Two sections of a robot's floor track meet face to face, and their guide rails must end up at the same height. Each face is 600 mm wide and has a level groove across it, 12 mm high and 4 mm deep. In one of them, M4 threads 10 mm deep start from the groove's floor at 95 and 280 mm to either side of the middle. This piece fills both grooves and carries up to 7.6 kN of vertical load from one section to the other. It must stay in place on the first section while the second is pushed up. 200 a year are needed.

The grooves fix the section at 12 x 8 mm, a standard size of drawn key steel, so the sides need no machining. The bar is S235, sawn to 590 mm. That keeps its ends 5 mm inside the track's sides.

Strength is no issue: 7,600 / (590 x 12) gives about 1 MPa in shear. The length serves alignment, since a key across nearly the full width also stops one section from tilting against the other.

Four M4 cap screws hold it during assembly. Their heads are 4 mm high and sit in counterbores 8 mm wide and 4.4 mm deep, so they stay 0.4 mm below the surface and cannot hold the joint open. Under each head 3.6 mm of steel remains, which leaves a 10 mm screw 6.4 mm in the thread.

The key itself must not hold the joint open either. It is 8 mm thick, and two grooves of 4 mm are together just 8 mm deep, so if each is milled 0.1 mm shallow, the faces stay 0.2 mm apart and the sections can rock on the key. The designer of the sections' end plates is therefore asked to mill both grooves 4.2 mm deep, with the threads still 10 mm deep from the new floor. That leaves the key 0.4 mm free, or 0.2 mm if both grooves are 0.1 mm shallow, and it stays a plain length of standard bar.

CAD program (build123d, mm):

```python
"""Splice key. It lies along z from one end, so the middle of the track is at z = 295; x is vertical, and the screw heads sink into the +y side."""

import math
from typing import NamedTuple
from build123d import *

PITCH = {3: 0.5, 4: 0.7, 5: 0.8, 6: 1, 8: 1.25, 10: 1.5, 12: 1, 16: 2, 30: 1.5, 36: 1.5}  # M12, M30 and M36 are fine threads
CLEAR = {3: 3.4, 4: 4.5, 5: 5.5, 6: 6.6, 8: 9, 10: 11, 12: 13.5, 16: 18}  # ISO 273, medium
SINK = {3: 6.5, 4: 8, 5: 10, 6: 11, 8: 15, 10: 18}  # counterbores
LEAD_IN = 0.5  # chamfer at the mouth of every seat


def up(z, x=0, y=0):
    return Plane((x, y, z), (1, 0, 0), (0, 0, 1))


def far(y, x=0, z=0):
    return Plane((x, y, z), (1, 0, 0), (0, 1, 0))


def grid(along, across):
    return [(i * along / 2, j * across / 2) for i, j in ((-1, -1), (1, -1), (1, 1), (-1, 1))]


class Cut(NamedTuple):
    """Holes or pockets in a face whose normal points out of the metal."""

    name: str
    kind: str  # drill (through), notch (in an edge), tap (blind), tap through, sink (flat counterbore), ream (through), dowel (blind, reamed), mill, ring (round a boss), seat (a fit, with lead-in)
    face: Plane
    at: list
    size: float | tuple  # a diameter, or length, width and corner radius
    depth: float
    over: float = 0  # metal above the face that goes too
    cored: float = 0  # diameter that is open already, or of the boss


def cutter(cut):
    """The room that one hole or pocket takes, on the z axis."""
    if isinstance(cut.size, tuple):
        length, width, corner = cut.size
        shape = outline([(x, y, corner) for x, y in grid(length, width)], z=-cut.depth)
        return Solid.extrude(Face(shape), (0, 0, cut.depth + cut.over))
    r = cut.size / 2
    wall = [(r, cut.over), (r, -cut.depth)]
    if cut.kind == "seat":
        wall = [(r + LEAD_IN, 0), (r, -LEAD_IN), wall[1]]
    if cut.kind == "tap":
        pitch = PITCH[cut.size]
        wall += [(r - pitch / 2, -cut.depth), (r - pitch / 2, -cut.depth - 2.5 * pitch)]
    inner, point = cut.cored / 2 * (cut.kind == "ring"), 0.3 * cut.size * (cut.kind == "dowel")
    return spun([(inner, wall[0][1]), *wall, (inner, wall[-1][1] - point)])


def places(cut, lift=0):
    return [cut.face.location * Pos(x, y, lift) for x, y in cut.at]


def machine(*cuts):
    """Takes the holes and pockets out of the part that is being built."""
    for cut in cuts:
        tool = cutter(cut)
        add([tool.moved(place) for place in places(cut)], mode=Mode.SUBTRACT)


def outline(corners, inset=0.0, z=0.0):
    """A closed wire through corners (x, y, radius), counter-clockwise, set in by inset."""
    points = [Vector(c[0], c[1], z) for c in corners]
    edges, ends = [], []
    for k, corner in enumerate(corners):
        a, b = (points[k] - points[k - 1]).normalized(), (points[(k + 1) % len(points)] - points[k]).normalized()
        turn = math.atan2(a.cross(b).Z, a.dot(b))
        inward = Vector(-a.Y - b.Y, a.X + b.X).normalized()
        tip = points[k] + inward * inset / math.cos(turn / 2)
        radius = corner[2] - math.copysign(1, turn) * inset if len(corner) > 2 and corner[2] else 0
        reach = radius * abs(math.tan(turn / 2))
        ends.append((tip - a * reach, tip + inward * math.copysign(radius, turn) * (1 / math.cos(turn / 2) - 1), tip + b * reach))
    for (start, middle, end), after in zip(ends, ends[1:] + ends[:1]):
        if (end - start).length > 1e-6:
            edges.append(Edge.make_three_point_arc(start, middle, end))
        if (after[0] - end).length > 1e-6:
            edges.append(Edge.make_line(end, after[0]))
    return Wire(edges)


def oblong(x0, x1, y0, y1, radius=0):
    return [(x0, y0, radius), (x1, y0, radius), (x1, y1, radius), (x0, y1, radius)]


def spun(profile, face=Plane.XY):
    """The profile (radius, height, corner radius) turned about the face's normal."""
    return Solid.revolve(Face(Plane.XZ * outline(profile)), 360, Axis.Z).moved(face.location)


class Bar(NamedTuple):
    """A sawn length along z from 0: flat bar, or with a wall a rectangular tube. A mitre rises with x."""

    w: float
    h: float
    length: float
    wall: float = 0
    radius: float = 0
    mitres: tuple = (0, 0)
    cuts: tuple = ()


END_T = 22
KEY_W = 12
KEY_H = 8
KEY_GROOVE = 4.2  # depth asked of each end plate: the two leave the key 0.4 free, so that it can't hold the joint open
END_KEY_SCREWS = Cut("key screws", "tap", up(END_T - KEY_GROOVE), [(x, 0) for x in (-280, -95, 95, 280)], 4, 10)
KEY_L, KEY_SINK = 590, 4.4
KEY_HOLES = Cut("screws", "drill", far(KEY_H / 2 - KEY_SINK, 0, KEY_L / 2), [(0, x) for x, _ in END_KEY_SCREWS.at], CLEAR[4], KEY_H - KEY_SINK)
SPLICE_KEY = Bar(KEY_W, KEY_H, KEY_L, cuts=(Cut("screw heads", "sink", KEY_HOLES.face, KEY_HOLES.at, SINK[4], 0, KEY_SINK), KEY_HOLES))
bar = SPLICE_KEY

with BuildPart() as part:
    with BuildSketch(up(-bar.w)):
        add(Face(outline(oblong(-bar.w / 2, bar.w / 2, -bar.h / 2, bar.h / 2, bar.radius))))
        if bar.wall:
            RectangleRounded(bar.w - 2 * bar.wall, bar.h - 2 * bar.wall, bar.radius - bar.wall, mode=Mode.SUBTRACT)
    extrude(amount=bar.length + 2 * bar.w)
    for z, mitre, keep in zip((0, bar.length), bar.mitres, (Keep.TOP, Keep.BOTTOM)):
        split(bisect_by=Plane((0, 0, z), z_dir=(-math.tan(math.radians(mitre)), 0, 1)), keep=keep)
    machine(*bar.cuts)

result = part.part
```
